Cold condensate at about 12 °C collects in the sump of an air conditioner's drain pan. The sump's flat underside hangs in room air and must not drip.

- The underside is 34.5 mm wide and 84 mm long, with a plastic wall 2.2 mm thick. Along one long side a rib runs on down; beyond the other, 5 mm are free.
- A fixing lug hangs from its rear end and takes up the last 3.2 mm of the length.
- Room air is at 27 °C and 60 % humidity, so its dew point is about 18.6 °C.
- The part stays in place for the life of the unit with nothing beneath to support it.
- One per unit, 200,000 a year.

Bare, the 2.2 mm wall would be at about 13 °C on its outside and would sweat. A pad of closed-cell polyethylene foam 5 mm thick adds as much resistance as the still air below it. The surface then settles near 20 °C, above the dew point, taking 0.04 W/m·K for the foam and 8 W/m²K for the air.

The pad is 36 × 78 mm. It lies just beside the rib, stands about 2 mm over the free edge and stops short of the lug, so it needs no notch. Its corners are rounded to 2 mm.

A flat shape can be die-cut from sheet, so there is no mould to pay for. The pad weighs under a gram, and glue over its whole face holds it up.

The part in CadQuery (millimetres):

```python
"""Sump pad."""

import cadquery as cq

FOAM = 5
PAD_R = 2

SUMP_PAD = (36, 78, FOAM)

result = (
    cq.Workplane("XY")
    .box(*SUMP_PAD, centered=(True, True, False))
    .edges("|Z")
    .fillet(PAD_R)
)
```
